- Two of these carry a tilting shoe flap, one at each side. 80,000 a year.
- Datum: the face of the cabinet wall, at the pivot axis.
- Wall: MDF, 15 mm thick at its thinnest. At least 3 mm must remain behind any hole.
- Flap bracket: its face stands 2.0 mm off the wall. It has a plastic seat of 8.0 mm bore, 8 mm deep, that turns through 70° on this part, dry. Side play wanted: 0.5 mm. An 8 mm wide channel leads into the seat from the bracket's lower edge, so that the flap slides onto pins already fixed in both walls.
- The flap's front panel comes within 6 mm of the axis, with its edge 2.5 mm off the wall.
- Load: about 180 N across the axis when someone leans on the middle of the loaded open flap, and an estimated 480 N when it falls shut, both centred 5.5 mm off the wall.
- Must not work loose in the board; the buyer should not have to fit it.

MDF is the weak partner, so the end in the board is much thicker than the end that turns. The shank is 14.08 mm in a 14 mm hole and 11 mm long, pressed in at the works. Smooth, it could work loose: it is only 0.08 mm oversize, and a hole drilled 0.1 mm wide in MDF would leave it 0.02 mm of play. So the shank has a straight knurl, rolled up to 14.4 mm across the crests, which still bite (14.4 - 14.1) / 2 = 0.15 mm into each side of such a hole. The knurl is 9 mm long and leaves 1 mm plain at each end, to start the pin straight and to keep the rolls clear of the collar. Against an 8 mm shank, the thick one cuts the pressure on the board to 8/14.

A 20 mm collar stops the shank at the right depth. It is 1.5 mm thick, which leaves the 0.5 mm side play and passes under the front panel's edge.

The journal is 7.7 mm, for 0.3 mm of running play, and ends 9 mm off the wall, 1 mm short of the seat's floor. At 480 N it bends with 480 × 4 / 44.8 = 43 MPa at the collar, low for steel.

The stepped round shape suits cold heading from C10C wire, quick at this volume. Zinc plating protects it.

CAD program (FreeCAD, mm):

```python
"""Pivot pin. Its knurled shank is pressed into the board up to the collar, which sets the flap's end play."""

import FreeCAD as App
import Part
from FreeCAD import Vector

COLLAR_D, COLLAR_T, EDGE_R = 20, 1.5, 0.3  # the pin stands on the board with a collar
PIN_D, PIN_L, SHANK_D, SHANK_L, SHANK_GRIP = 8, 7.5, 14, 11, 0.08  # a thick shank spares the board
RUN = 0.3
KNURL_D, KNURL_L, CRESTS, CREST_W = 14.4, 9, 72, 0.5  # grips even in a hole drilled 0.1 mm wide

shank = Part.makeCylinder((SHANK_D + SHANK_GRIP) / 2, SHANK_L, Vector(0, 0, -SHANK_L))
collar = Part.makeCylinder(COLLAR_D / 2, COLLAR_T)
pin = Part.makeCylinder((PIN_D - RUN) / 2, PIN_L, Vector(0, 0, COLLAR_T))
part = shank.fuse([collar, pin]).removeSplitter()

# square bars sunk in the shank, each with one edge out
r, c, z = (KNURL_D - CREST_W) / 2, CREST_W / 2, -(SHANK_L + KNURL_L) / 2
square = Part.makePolygon([
    Vector(r + c, 0, z),
    Vector(r, c, z),
    Vector(r - c, 0, z),
    Vector(r, -c, z),
    Vector(r + c, 0, z),
])
bar = Part.Face(square).extrude(Vector(0, 0, KNURL_L))
knurl = [bar.rotated(Vector(0, 0, 0), Vector(0, 0, 1), i * 360 / CRESTS) for i in range(CRESTS)]

edges = [e for e in part.Edges if isinstance(e.Curve, Part.Circle) and abs(e.Curve.Center.z) > EDGE_R]
result = part.makeFillet(EDGE_R, edges).fuse(knurl).removeSplitter()
Part.show(result)
```
